A large vacuum valve, with its pump hanging below, is bolted to the side of a furnace chamber. This part ends the valve's neck. Datum: the joint's face.
- It meets an ISO-F 400 flange: 510 outside, 20 thick, sixteen tapped M12 holes on a 480 circle that straddle the axes. That flange holds the O-ring, 430 × 7, in a groove.
- Behind, it is welded to a 304L tube, 412 outside and 400 inside, whose full bore must stay open for pumping.
- Valve and pump, roughly 400 kg, hang 520 mm out with no other support.
- Inside: high vacuum, or up to 1.1 bar over atmosphere.
- 12 a year.

The other flange already has threads and groove, so this one needs only a flat face and plain holes. It is a 304L ring like the tube, turned all over: 510 outside, 20 thick, with a 400 bore that runs flush into the neck.

The sixteen holes are 14 mm, which gives the M12 bolts 2 mm to find their threads while the heavy valve hangs on a hoist. An M12 × 35 bolt passes the 20 mm and has 15 mm left for the thread.

The hanging weight loads the top bolts most: 4 × 400 × 9.81 × 520 / (16 × 480) = 1.1 kN. Gas at 1.1 bar on the seal's area adds 16.5 kN / 16 = 1.0 kN. About 2.1 kN is little for an M12. The face is turned smooth, since the O-ring seals on it directly, and the holes are drilled on the mill.

The model, in FreeCAD:

```python
"""Neck flange."""

import math
import FreeCAD as App
import Part
from FreeCAD import Vector

PORT_D = 412
PORT_WALL = 6
F400_D = 510
F400_PCD = 480
F400_N = 16
F400_T = 20


def polar(r, angle):
    return r * math.cos(math.radians(angle)), r * math.sin(math.radians(angle))


def circle(d, n, start=None):
    """Places on a bolt circle; they straddle the axes unless a start angle is given."""
    return [polar(d / 2, (180 / n if start is None else start) + 360 * k / n) for k in range(n)]


# ISO-F 400
flange = Part.makeCylinder(F400_D / 2, F400_T)
bore = Part.makeCylinder(PORT_D / 2 - PORT_WALL, F400_T)
holes = [Part.makeCylinder(14 / 2, F400_T, Vector(x, y, 0)) for x, y in circle(F400_PCD, F400_N)]
flange = flange.cut([bore] + holes)

result = flange
Part.show(result)
```
